The plastic skirt at a truck's right front corner is located by a steel tongue that hangs down behind a bumper band; this small piece stops the tongue from being pushed inward. It stands on a level steel beam, the datum for height, which reaches 40 mm inward from the band's inner face. The band is 10 mm high there. The tongue is 30 mm wide, its inner face lies 7 mm inside the band's, and its lower end hangs 0.5 mm above the beam. The skirt is fitted from above, partly by feel. Somebody leaning on it may push with 500 N. A scanner's beam passes 38 mm above the beam's top and must stay clear. One truck has one, so 100 are needed a year.

A push of 500 N at most 14 mm up is only 7 N m, so a small upright gusset is enough. I laser-cut it from 6 mm S235 and weld it edge-on to the beam, with a 3 mm fillet along each side that stops 5 mm short of the front edge; a bead round that edge would foul the tongue. Its foot is 26 mm deep in the direction of the push, which keeps the bending at 7,000/676 = 10 MPa.

The upright front edge is 14 mm high, 4 more than the band, and stands 1 mm behind the tongue. Above it the edge slopes back 5 mm over 10 mm of height, and this guides the tongue into its gap when the skirt is lowered. The top, 24 mm up, stays 14 mm under the scanner's beam.

CAD program (OpenSCAD, mm):

```openscad
// Toe post, drawn lying down: x is the height above the beam's top, y = 0 the upright front edge with +y toward the tongue, z the plate's thickness.

$fn = 96;

PAN_T = 6;
BAND_H = 50;
NOSE_BEAM = 40;

top = BAND_H - NOSE_BEAM;

module post() {
    linear_extrude(PAN_T)
        polygon([[0, 0], [top + 4, 0], [top + 14, -5], [top + 14, -12], [0, -26]]);
}

post();
```
